- Rear plate of a robot joint's drive. It steadies a cable sleeve and carries a plug socket and a cable clip.
- Datum: drive axis, x towards the motor's lead.
- It lies on an encoder of 66 mm diameter, under the three M3 screws that hold brake and encoder, on a 56 mm circle from 30°.
- Sleeve: Ø23, turns slowly in the plate.
- Motor lead Ø3 at (28, 0) and earth wire Ø1.6 at (34.5, 3) come through.
- Encoder's socket, 8 × 14 mm, stands through at x = −30, y = −10 to 4.
- Motor socket: lug with an M3 screw at (22, −3).
- Clip: on an M4 standoff at (16, −21), 7.1 mm where it is clinched in.
- Light cable forces only; dry, enclosed. 240 a year.

Nothing here carries real load, so the plate is a laser-cut blank of 1.9 mm galvanised sheet. That thickness gives the M3 thread nearly four turns and is enough to clinch the standoff into. No nuts are needed behind it, where the encoder leaves no room.

At 70 mm it covers the encoder with 2 mm to spare all round. The 23.4 mm hole in the middle guides the sleeve with 0.2 mm of play on each side.

Two notches are open to the rim. The one on the right lets the plate slip over leads that are already connected; the one on the left, 15 mm high, clears the encoder's socket.

The three screws of brake and encoder hold the plate as well, so it needs none of its own. After cutting, the M3 hole is drilled and tapped, and all edges but those of the standoff's 7.1 mm hole are deburred on both faces: the sleeve turns against one, and the motor's leads pass within 1 mm of another. The standoff's hole stays as cut, since the clinch needs the metal at its rim.

The model, in CadQuery:

```python
"""End plate 25."""

import cadquery as cq

CLEAR = {2: 2.4, 2.5: 2.9, 3: 3.4, 4: 4.5, 5: 5.5, 6: 6.6, 8: 9, 10: 11}
SHEET_T = 1.9

ENCODER_L = 8
WINDING_GAP = 2.5  # from the potted windings to any metal
MOTOR_SOCKET, SIGNAL_SOCKET, SOCKET_Y, SOCKET_LUG = (10, 18, 9), (8, 14, 7), -3, (6, 2)  # with their plugs: across, along, high; the lug: square, thickness

# The drive: Z points to the output, from the back of the unit's flange.
pilot = (78, 12)  # diameter, length
stator = (76, 46, 32)  # outside, bore, length with its windings
bearing = ("6806", 30, 42, 7)  # name, bore, outside, width
brake = (66, 18, 56, 3)  # diameter, length, bolt circle, thread
hollow = (25, 23, 11)  # bore of the rotor shaft; diameter of the cable sleeve, and its length beyond the output

stator_front = -pilot[1] - WINDING_GAP
stator_back = stator_front - stator[2]
bearing_front = stator_back - WINDING_GAP
bearing_back = bearing_front - bearing[3]
housing_back = bearing_back - 2.5
brake_back = housing_back - brake[1]
back = brake_back - ENCODER_L
plate_back = back - SHEET_T
socket_r = brake[2] / 2 + 2

CLIP_REACH = (16, 10)
END_CLIP, CLIP_STANDOFF = (CLIP_REACH[0], -21), (7.1, 8, 4)  # on J1 and J2: where the harness clip's standoff is clinched in; its diameter, length and thread

socket_screw = (socket_r - (MOTOR_SOCKET[0] + SOCKET_LUG[0]) / 2, SOCKET_Y)


def notch(centre, length, width, radius):
    """A cutter with rounded corners, as thick as the plate."""
    return (
        cq.Workplane("XY", origin=(*centre, plate_back))
        .box(length, width, SHEET_T, centered=(True, True, False))
        .edges("|Z")
        .fillet(radius)
    )


def holes(points, diameter):
    """Cutters for like holes through the plate."""
    return (
        cq.Workplane("XY", origin=(0, 0, plate_back))
        .pushPoints(points)
        .circle(diameter / 2)
        .extrude(SHEET_T)
    )


brake_holes = (
    cq.Workplane("XY", origin=(0, 0, plate_back))
    .polarArray(brake[2] / 2, 30, 360, 3)
    .circle(CLEAR[brake[3]] / 2)
    .extrude(SHEET_T)
)

# Carries the sleeve's rear end and the motor's socket; notched for the motor's leads and the encoder's socket.
plate = (
    cq.Workplane("XY", origin=(0, 0, plate_back))
    .circle(brake[0] / 2 + 2)
    .circle((hollow[1] + 0.4) / 2)
    .extrude(SHEET_T)
    .cut(brake_holes)
    .cut(notch((socket_r + 3.5, 1), 16, 7, 1))
    .cut(notch((-socket_r - 3.5, SOCKET_Y), SIGNAL_SOCKET[0] + 8, SIGNAL_SOCKET[1] + 1, 0.5))
    .cut(holes([END_CLIP], CLIP_STANDOFF[0]))
    .cut(holes([socket_screw], 3))
)

result = plate
```
